Turning this nut closes a ring of plastic fingers round a cable in a stainless cable gland. All heights are from the rim of the gland's body, upward positive.

- Body: external thread M50 x 1.5, full from -1 to -12.6. The rim is a flat ring from Ø46.1 to Ø48. A hexagon begins at -15.
- Fingers: outer edge Ø46.7 at +10.8, then a 45 degree bevel up to Ø42.4 at +13.
- The nut must close the fingertips by about 9 mm of diameter, then stop on the rim before they slip off its working face.
- At first touch it may reach +25 at most.
- A 35 mm cable passes through it.
- It is turned by a 54 mm open spanner, with up to 45 N m and 5,600 N of thrust.
- Outdoors and wet, handled and in plain view.
- Yearly need: 10,000.

The fingers' bevel sets the working face: a 45 degree cone, which closes the tips by nearly 2 mm of diameter for each millimetre of travel. Five millimetres is therefore enough. An inner shoulder 10 mm above the foot starts 5 mm above the rim and lands on it.

The cone runs from a Ø47.2 bore, which clears the tips by 0.25 mm a side, to a Ø36.5 opening that passes the cable. The opening's edges are rounded by 0.4 mm to spare the jacket.

I turn the nut from stainless 303 hollow bar, with the thread and cone first, then mill the flats and turn the dome. The 7.5 mm thread ends in a relief 2.5 mm wide, so the tool can run out. Polishing and passivating finish it.

The hexagon is 53.9 across flats and 13 mm high. The wall is only 1.75 mm at the relief, so the nut relies on the body's thread to keep it round under the spanner. The top stands at +18.5 at first touch.

CAD program (build123d, mm):

```python
"""Cap nut. Its foot is z = 0, which at first touch lies 5 mm below the rim of the gland's body.

BODY_H and CAP_Z are the heights of that rim and of this foot above the body's lower end.
"""

from math import radians, tan
from build123d import *

THREAD_D = 50
COUNTERSINK_D = 50.6
EDGE_R = 0.4
FLATS = 53.9
CORNERS_D = 60
BODY_H = 36
CAP_Z = 31
CAP_H = 23.5
CAP_HEX_H = 13
CAP_ANGLE = 15
DOME_D = 52
DOME_R = 5
OPENING_D = 36.5
OPENING_H = 2.5
CONE_ANGLE = 45
CAP_BORE_D = 47.2
RELIEF_D = 50.4
RELIEF_W = 2.5
CAP_TRAVEL = 5  # from touching the fingers until the relief's end meets the body's rim


def slope(run, angle):
    return run * tan(radians(angle))


COUNTERSINK_H = (COUNTERSINK_D - THREAD_D) / 2
STOP_Z = BODY_H - CAP_Z + CAP_TRAVEL
CONE_TOP = CAP_H - OPENING_H
CONE_FOOT = CONE_TOP - slope((CAP_BORE_D - OPENING_D) / 2, CONE_ANGLE)
CAP_FOOT_DROP = slope((CORNERS_D - FLATS) / 2, CAP_ANGLE)
CAP_HEX_DROP = slope((CORNERS_D - DOME_D) / 2, CAP_ANGLE)


def half_section(*corners):
    """Corners given as (diameter, height), for a sketch that is revolved."""
    return [(d / 2, z) for d, z in corners]


def corners_at(sketch, *corners):
    return [sketch.vertices().sort_by_distance((r, z, 0))[0] for r, z in half_section(*corners)]


with BuildPart() as cap:
    with BuildSketch(Plane.XZ) as section:
        Polygon(*half_section(
            (COUNTERSINK_D, 0),
            (FLATS, 0),
            (CORNERS_D, CAP_FOOT_DROP),
            (CORNERS_D, CAP_HEX_H - CAP_HEX_DROP),
            (DOME_D, CAP_HEX_H),
            (DOME_D, CAP_H),
            (OPENING_D, CAP_H),
            (OPENING_D, CONE_TOP),
            (CAP_BORE_D, CONE_FOOT),
            (CAP_BORE_D, STOP_Z),
            (RELIEF_D, STOP_Z),
            (RELIEF_D, STOP_Z - RELIEF_W),
            (THREAD_D, STOP_Z - RELIEF_W),
            (THREAD_D, COUNTERSINK_H)), align=None)
        fillet(corners_at(section, (DOME_D, CAP_H)), DOME_R)
        fillet(corners_at(section, (DOME_D, CAP_HEX_H), (OPENING_D, CAP_H), (OPENING_D, CONE_TOP)), EDGE_R)
    revolve(axis=Axis.Z)
    with BuildSketch():
        RegularPolygon(FLATS / 2, 6, major_radius=False)
    extrude(amount=CAP_H, mode=Mode.INTERSECT)

result = cap.part
```
